When power fails, springs in a motor's holding brake press a friction disc with 378 N against a fixed counterface, which is the part wanted here, 10,000 times a year. With the shaft axis and the rubbing face as datums, the disc is 56 mm across and turns on a splined hub of 30 mm diameter that passes through the part; three spacers, 6 mm across and bored for M3 screws, stand against the rubbing face on a 32 mm radius, 120 degrees apart. The part takes about 3.5 N m of friction torque, must be flat because the spacers set a 0.2 mm air gap from it, and sits in a 75 mm bore.

The job needs a flat steel ring, so I blank it from DC01 sheet with stock on both faces and grind it to 3 mm. Grinding removes the bow and edge roll of blanking, which would otherwise eat into the 0.2 mm air gap.

The 36 mm bore clears the splined hub by 3 mm all round. It also keeps friction on the outer part of the disc, between 18 and 28 mm radius, where each newton gives more torque.

The outside is 70 mm, 2.5 mm clear of the surrounding bore. That leaves 1.3 mm of metal outside the three 3.4 mm screw holes. A punch would bulge so thin a rim, so the holes are drilled. The torque passes to the three clamped spacers at 32 mm radius, about 36 N each.

The model, in CadQuery:

```python
"""Brake plate."""

import cadquery as cq

CLEAR = {2: 2.2, 3: 3.4, 4: 4.5}
SPACER_R = 32
SPACER_ANGLE = 30
PLATE_T = 3
PLATE_D = 70
PLATE_BORE = 36

plate = (
    cq.Workplane("XY")
    .circle(PLATE_D / 2)
    .circle(PLATE_BORE / 2)
    .extrude(PLATE_T)
)
spacer_holes = (
    cq.Workplane("XY")
    .polarArray(SPACER_R, SPACER_ANGLE, 360, 3)
    .circle(CLEAR[3] / 2)
    .extrude(PLATE_T)
)

result = plate.cut(spacer_holes)
```
